- The standard male connector on top of a prosthetic ankle; the leg's receiver clamps it with four set screws.
- Datum: the ankle's pivot, z up.
- Above: four faces, 16.5 mm across at the top (z = 38.5 mm), leaning in 13° toward the root. The receiver sits on an aluminium dome of 25 mm radius, centred at z = 5.5 mm.
- The dome has a 21 mm bore from z = 19 to 28.2 mm, with a 0.9 mm × 45° chamfer at its lower end. Below it is a pocket, 31.05 × 26.05 mm, longest fore and aft, with 11.5 mm corner radii and a 1 mm radius where wall meets roof.
- A lug underneath sweeps up to z = 15.5 mm.
- 200 Nm fore and aft at every step, 500 Nm once at the ultimate load. The screws pull it upward all the time, and it must not turn.
- Two million steps, sweat and rain; 3,000 a year.

Everything pulls this part up and rocks it, so it goes in from below and a flange holds it. Pull-out then depends on steel bearing on the pocket's roof, not on the press fit. The flange is 31 × 26 mm, longest in the direction of the moment, and its outline stops it turning. At 3 mm thick it ends at z = 16, clear of the lug.

Set screws dent soft metal, so it is 420 stainless at 34 HRC: turned from bar, milled on flange and faces, hardened, then ground on the shank. The shank is 0.04 mm over the 21 mm bore.

The grinding relief sits where the flange root bends at every step, so I make it round, R1. There the moment gives 200 Nm / 852 mm³ = 235 MPa nominal. The faces also end in R1 at the neck. That is the weaker section: 12.6 mm across the faces and bored 7 mm, it has about 300 mm³. Bent alone, it would see 200 Nm / 300 mm³ = 670 MPa at every step and 1,670 MPa at 500 Nm, and this steel breaks at about 1,050 MPa. So the screws must hold the receiver down on the dome, which then takes the push while the neck mostly pulls. A 1 mm chamfer on the flange clears the pocket's corner, so it seats on its face. A 7 mm bore runs through. Fatigue at neck and root remains to be tested, and so does the neck's strength at 500 Nm, with the receiver fitted.

The part in CadQuery (millimetres):

```python
"""Pyramid."""

import cadquery as cq

PYRAMID_TOP, PYRAMID_AF, PYRAMID_SLOPE, PYRAMID_FACE, PYRAMID_ROOT_R = 38.5, 16.5, 13, 9.6, 1
PYRAMID_CORNER_D, PYRAMID_NECK_D, PYRAMID_NECK_Z, PYRAMID_HOLE_D, PYRAMID_CHAMFER = 19.8, 15.8, 29.2, 7, 0.8
SHANK_D, SHANK_TOP = 21, 28.2
FLANGE_L, FLANGE_W, FLANGE_R, FLANGE_Z, FLANGE_T = 31, 26, 11.5, 19, 3  # longest fore and aft, where the walking moment acts
POCKET_FILLET = 1
RELIEF_R = 1
RELIEF = 0.2
FLANGE_CHAMFER = POCKET_FILLET  # clears the pocket's corner, so that the flange seats on its face
PRESS = 0.04
LEAD_IN = 0.4


def pyramid_head():
    """Radius and height along the turned head: the chamfer, the cone of the corners, the neck and the disc that continues the dome."""
    shank = (SHANK_D + PRESS) / 2
    return [(PYRAMID_CORNER_D / 2 - PYRAMID_CHAMFER, PYRAMID_TOP), (PYRAMID_CORNER_D / 2, PYRAMID_TOP - PYRAMID_CHAMFER), (PYRAMID_NECK_D / 2, PYRAMID_NECK_Z), (shank - LEAD_IN / 2, SHANK_TOP + 0.1), (shank, SHANK_TOP - 0.5)]


hole, shank = PYRAMID_HOLE_D / 2, (SHANK_D + PRESS) / 2  # r6 in the dome's H7
root, root_z = shank - RELIEF + RELIEF_R, FLANGE_Z + RELIEF_R
relief_top = root_z + (RELIEF_R**2 - (root - shank) ** 2) ** 0.5
bottom = FLANGE_Z - FLANGE_T

pyramid = (
    cq.Workplane("XZ")
    .polyline([(hole, bottom), (hole, PYRAMID_TOP - PYRAMID_CHAMFER), (hole + PYRAMID_CHAMFER, PYRAMID_TOP), *pyramid_head(), (shank, relief_top)])
    .threePointArc((root - RELIEF_R, root_z), (root, FLANGE_Z))  # relief for the grinding wheel; it runs round into the flange, whose root bends at every step
    .lineTo(root, bottom)
    .close()
    .revolve(360, (0, 0, 0), (0, 1, 0))
    .edges(cq.selectors.NearestToPointSelector((0, 0, PYRAMID_NECK_Z)))
    .fillet(PYRAMID_ROOT_R)
)

face = (
    cq.Workplane("XZ")
    .rect(SHANK_D, SHANK_D, centered=False)
    .extrude(SHANK_D, both=True)
    .edges("|Y")
    .fillet(PYRAMID_ROOT_R)
    .translate((0, 0, -PYRAMID_FACE))
    .rotate((0, 0, 0), (0, 1, 0), PYRAMID_SLOPE)
    .translate((PYRAMID_AF / 2, 0, PYRAMID_TOP))
)
for turn in (0, 90, 180, 270):
    pyramid = pyramid.cut(face.rotate((0, 0, 0), (0, 0, 1), turn))

# the receiver's screws draw this flange up against the dome, and its outline keys it there
flange = (
    cq.Workplane("XY", origin=(0, 0, bottom))
    .rect(FLANGE_L, FLANGE_W)
    .extrude(FLANGE_T)
    .edges("|Z")
    .fillet(FLANGE_R)
    .faces(">Z")
    .edges()
    .chamfer(FLANGE_CHAMFER)
    .faces(">Z")
    .workplane(origin=(0, 0, FLANGE_Z))
    .hole(PYRAMID_HOLE_D)
)

result = pyramid.union(flange)
```
